- Short upright pipe in a powder feeder. Two dosing screws push powder in from the side, and it falls out below.
- Datum: the height of the dosing screws' axis.
- Side inlet: a branch 50 mm across outside, joining square to the pipe. Its end is cut to the pipe's bore, but comes no nearer to the pipe's axis than 15 mm.
- Below, a silicone sleeve with a cuff for a 60.3 mm pipe grips it from −64 to −46 mm, under a hose clip.
- Above, a felt vent bag with an 18 mm long cuff for the same pipe size slips over the top, under a hose clip too. Its height is free.
- It hangs from the branch on a weighed feeder, so it should be light.
- Up to 40 kg/h of fine powder, at no pressure. No ledges inside; wiped out between recipes.
- 12 a year.

The cuffs ask for 60.3 mm, which is a standard pipe size, so this is a sawn length of stock tube in 316L. A 2 mm wall is enough to weld the branch to without burning through, and leaves a 56.3 mm bore.

The length comes from what has to fit on it. The lower end is at −64, where the sleeve wants it. The inlet's hole reaches 25 above the axis; 7 mm for the weld and 18 for the vent's cuff put the top at +50. That makes 114 mm in all. The screws are 20 mm across and reach into the pipe, so the open top is only 40 mm above them, within a finger's reach. So is the lower end, 54 mm below them, once the sleeve is off: either clip is undone only with the feeder switched off and locked.

The 50 mm side hole is milled through one wall only. The branch is welded in through the whole wall. At the hole's sides its end stops up to 2 mm short of the bore, and the weld must fill that notch. The weld is then ground flush inside and the tube polished, so that powder finds no seam to hang on.

The part in OpenSCAD (millimetres):

```openscad
// Discharge tube. About the dosing screws' height.

$fn = 96;

DROP_D = 60.3;
DROP_WALL = 2;
DISCHARGE_Z = [1386, 1500];
DOSING_Z = 1450;
SPOUT_D = 50;
eps = 0.01;

translate([0, 0, DISCHARGE_Z[0] - DOSING_Z])
    difference() {
        height = DISCHARGE_Z[1] - DISCHARGE_Z[0];

        cylinder(d = DROP_D, h = height);

        translate([0, 0, -eps])
            cylinder(d = DROP_D - 2 * DROP_WALL, h = height + 2 * eps);

        translate([0, 0, DOSING_Z - DISCHARGE_Z[0]])
            rotate([0, 90, 0])
                cylinder(d = SPOUT_D, h = DROP_D);
    }
```
